We need the intermediate gear for the slow stage of a wheel-hub reducer. Three of them sit round a central gear of 24 teeth, module 1.25, 20° pressure angle, and drive a toothed hub of 84 internal teeth. Their axes stand still, 33.75 mm from the centre.

Each gear turns on an 8 mm pin through a drawn-cup needle bearing, 12 mm outside and 10 mm long. Thrust washers 14 mm across stand 12.3 mm apart on either side. The pocket round the gear is 42 mm across.

At peak torque both meshes carry 960 N, on opposite flanks of the teeth, in either direction of drive. Speed is up to 400 rpm, in grease, in a sealed case. 1,500 a year.

The centre distance fixes the tooth count: 2 x 33.75 / 1.25 - 24 = 30. The tips then stand at 40 mm, 1 mm clear of the pocket.

I make it 12 mm wide, which leaves 0.3 mm of end play between the washers. Tooth bending at peak is about 960 / (12 x 1.25 x 0.36) = 180 MPa. Each tooth is bent one way by the central gear and the other way by the hub, so it sees full reversal. That calls for a hard case on a tough core: 16MnCr5, case-hardened.

The blank is turned and parted off, then hobbed on its bore so that teeth and bore share an axis. The bore is ground after hardening, to 11.98 mm, and grips the thin needle cup. The cup is shorter than the gear and sits 1 mm below each face, away from the washers. Edges are chamfered 0.5 mm.

CAD program (CadQuery, mm):

```python
"""Second planet."""

import math
import cadquery as cq

EDGE = 0.5  # lead-in chamfer
GRIP = 0.02  # comes off a bore that holds a dowel or an outer ring


def polar(radius, angles):
    return [(radius * math.cos(math.radians(a)), radius * math.sin(math.radians(a))) for a in angles]


def spaced(count, first=0):
    return [first + 360 * k / count for k in range(count)]


NEEDLE_2 = (8, 12, 10)
PRESSURE_ANGLE = 20
BACKLASH = 0.06
MODULE_2 = 1.25
PLANET_2 = 30
FACE_2 = 12
PLANET_2_OUTSIDE, PLANET_2_INSIDE = MODULE_2 * (PLANET_2 + 2), NEEDLE_2[1] - GRIP


def tooth_half_angle(module, teeth, thickness, radius):
    """Half the angle that an involute tooth takes up at that radius."""
    involute, pressure = lambda a: math.tan(a) - a, math.radians(PRESSURE_ANGLE)
    base = module * teeth / 2 * math.cos(pressure)
    return math.degrees(thickness / (module * teeth) + involute(pressure) - involute(math.acos(min(base / radius, 1))))


def toothed(module, teeth, thickness, root, tip, first=0):
    """The outline of involute teeth between two radii, with the middle of a tooth at the angle first."""
    foot = max(root, module * teeth / 2 * math.cos(math.radians(PRESSURE_ANGLE)))
    radii = (foot, foot + 0.4 * (tip - foot), tip)
    half = [tooth_half_angle(module, teeth, thickness, r) for r in radii]
    outline = cq.Workplane("XY").moveTo(*polar(root, [first - half[0]])[0])
    for middle in spaced(teeth, first):
        rising, falling = ([polar(r, [middle + s * h])[0] for r, h in zip(radii, half)] for s in (-1, 1))
        gap = polar(root, [middle + half[0], middle + 180 / teeth, middle + 360 / teeth - half[0]])
        if foot > root:
            outline = outline.lineTo(*rising[0])
        outline = (
            outline.threePointArc(rising[1], rising[2])
            .threePointArc(polar(tip, [middle])[0], falling[2])
            .threePointArc(falling[1], falling[0])
        )
        if foot > root:
            outline = outline.lineTo(*gap[0])
        outline = outline.threePointArc(gap[1], gap[2])
    return outline.close()


teeth = toothed(
    MODULE_2,
    PLANET_2,
    math.pi * MODULE_2 / 2 - BACKLASH,
    MODULE_2 * (PLANET_2 / 2 - 1.25),
    MODULE_2 * (PLANET_2 / 2 + 1.1),
).extrude(FACE_2)

planet = (
    cq.Workplane("XY")
    .circle(PLANET_2_OUTSIDE / 2)
    .circle(PLANET_2_INSIDE / 2)
    .extrude(FACE_2)
    .edges("%CIRCLE")
    .chamfer(EDGE)
    .intersect(teeth)
)

result = planet
```
